Design the cylinder barrel of our axial piston pump. Datum: shaft axis and the plane of the piston balls at zero stroke, counting rearwards in mm.

- Shaft: involute spline, module 1.25, 40 teeth, 25° flanks, from -16 to 31; 696 N·m, 1,800 rpm.
- Pistons: nine, hardened, 23.97 in diameter, balls on radius 57. They converge rearwards at 5°; their ends travel between 75 and 106 along the bores.
- Valve plate: bronze, diameter 108, domed to radius 537, crown at 114.5; ports 10 wide on radius 46.
- Ball guide: bore 61.5, from -21 to 0, sliding on the barrel. Its spring, 76.5 outside, presses on the barrel at 29 with 1,020 N.
- Cradle arm: passes 78 above the axis.

Mineral oil at 350 bar. The pistons push sideways with 19 kN in the ball plane. It should last 8,000 hours; cost is tight at 1,200 a year.

Pistons, spline and valve plate all rub or press on this part, so it needs a hard skin over a tough core. I turn it from 42CrMo4, bore it, nitride it and hone the cylinders. The pistons then run directly in the steel, which saves nine bushes and their fitting.

The nine 24 mm bores end 108 mm from the ball plane, 2 mm beyond the pistons' furthest point. About 8 mm of steel remains round their pressurised ends. Between two loaded bores it holds against both: 35 × 24 / 8 = 105 N/mm², about a fifth of the yield point of 42CrMo4 quenched and tempered at this size.

The spline sits in a neck at the front, so the 19 kN side force falls within its length and does not tip the barrel off the plate. The neck is 61.4 mm outside and guides the ball guide. Its 4.3 mm wall outside the spline sees 696,000 / 20,600 = 34 N/mm² in torsion.

The rear face is hollowed to the plate's 537 mm radius. Each cylinder opens there through a 24 x 10 mm slot, smaller than its bore, so delivery pressure helps to hold the barrel down.

CAD program (CadQuery, mm):

```python
"""Barrel. z runs rearwards along the shaft's axis; the brief's datum, the ball plane, is at z = 125 (PIVOT_X)."""

import cadquery as cq
from math import acos, cos, degrees, pi, radians, sin, sqrt, tan

SIDES = (-1, 1)
EDGE, LEAD_IN = 0.5, 1.5  # chamfers: plain, and where a fit enters
PIVOT_X = 125
INCLINE = 5
PISTONS = 9
PISTON_D = 24
BALL_CIRCLE_R = 57
BARREL_D, BARREL_NOSE, BARREL_FRONT, BARREL_NECK_D, NECK_FILLET, SHAFT_ROOM_R, BORE_END = 147, 102, 154, 61.5, 0.7, 27, 108
MODULE = 1.25
TEETH = 40
FLANK_ANGLE = 25
DOME_APEX, PLATE_D = 239.5, 108
DOME_R = PIVOT_X + BALL_CIRCLE_R / tan(radians(INCLINE)) - DOME_APEX  # centred where the cylinders' axes meet
PORT_R, PORT_W, KIDNEY_L = 46, 10, 24


def leg(hypotenuse, side):
    return sqrt(hypotenuse**2 - side**2)


def polar(r, angle):
    return r * cos(radians(angle)), r * sin(radians(angle))


PITCH_R = MODULE * TEETH / 2


def spline(root, tip, backlash=0):
    """Root, pitch and tip point of every involute flank, in order round the axis."""
    involute = lambda r: tan(a := acos(PITCH_R * cos(radians(FLANK_ANGLE)) / r)) - a
    half = lambda r: degrees((pi * MODULE / 2 + backlash) / 2 / PITCH_R + involute(PITCH_R) - involute(r))
    return [[polar(r, 360 * tooth / TEETH + side * half(r)) for r in (root, PITCH_R, tip)[::-side]] for tooth in range(TEETH) for side in SIDES]


def spline_outline(flanks):
    outline = cq.Workplane("XY").moveTo(*flanks[0][0]).threePointArc(*flanks[0][1:])
    for start, middle, end in flanks[1:]:
        outline = outline.lineTo(*start).threePointArc(middle, end)
    return outline.close()


def dome(r):
    """A point of the sphere on which the barrel runs."""
    return r, DOME_APEX + DOME_R - leg(DOME_R, r)


ANGLES = [360 * n / PISTONS for n in range(PISTONS)]
HUB_BORE_R, HUB_NECK_R = PITCH_R - 0.9, BARREL_NECK_D / 2 - 0.05
HUB_SPLINE = spline(HUB_BORE_R - 0.1, PITCH_R + MODULE + 0.15, backlash=0.14)
BARREL_BACK, KIDNEY_FLOOR = dome(PLATE_D / 2 + 1)[1], PIVOT_X + BORE_END - 3


def cylinder_bore(angle):
    along = cq.Vector(*polar(-sin(radians(INCLINE)), angle), cos(radians(INCLINE)))
    start = BARREL_FRONT - PIVOT_X - 2
    origin = cq.Vector(*polar(BALL_CIRCLE_R, angle), PIVOT_X) + along * start
    return cq.Workplane(cq.Plane(origin, normal=along)).circle(PISTON_D / 2).extrude(BORE_END - start)


barrel = (
    cq.Workplane("XZ")
    .moveTo(BARREL_NECK_D / 2 - EDGE, BARREL_NOSE)
    .lineTo(HUB_NECK_R, BARREL_NOSE + LEAD_IN)
    .lineTo(HUB_NECK_R, BARREL_FRONT - NECK_FILLET)
    .radiusArc((HUB_NECK_R + NECK_FILLET, BARREL_FRONT), NECK_FILLET)
    .lineTo(BARREL_D / 2 - 1, BARREL_FRONT)
    .lineTo(BARREL_D / 2, BARREL_FRONT + 1)
    .lineTo(BARREL_D / 2, BARREL_BACK - 30)
    .lineTo(BARREL_D / 2 - 8, BARREL_BACK)
    .lineTo(*dome(PLATE_D / 2 + 1))
    .radiusArc(dome(SHAFT_ROOM_R), DOME_R)
    .lineTo(SHAFT_ROOM_R, BARREL_FRONT + 4)
    .lineTo(HUB_BORE_R, BARREL_FRONT)
    .lineTo(HUB_BORE_R, BARREL_NOSE)
    .close()
    .revolve(360, (0, 0, 0), (0, 1, 0))
)

for a in ANGLES:
    barrel = barrel.cut(cylinder_bore(a))

kidneys = (
    cq.Workplane("XY", origin=(0, 0, KIDNEY_FLOOR))
    .polarArray(PORT_R, 0, 360, PISTONS)
    .slot2D(KIDNEY_L, PORT_W, 90)
    .extrude(BARREL_BACK - KIDNEY_FLOOR)
)
barrel = barrel.cut(kidneys)
barrel = barrel.cut(spline_outline(HUB_SPLINE).extrude(BARREL_BACK))

result = barrel
```
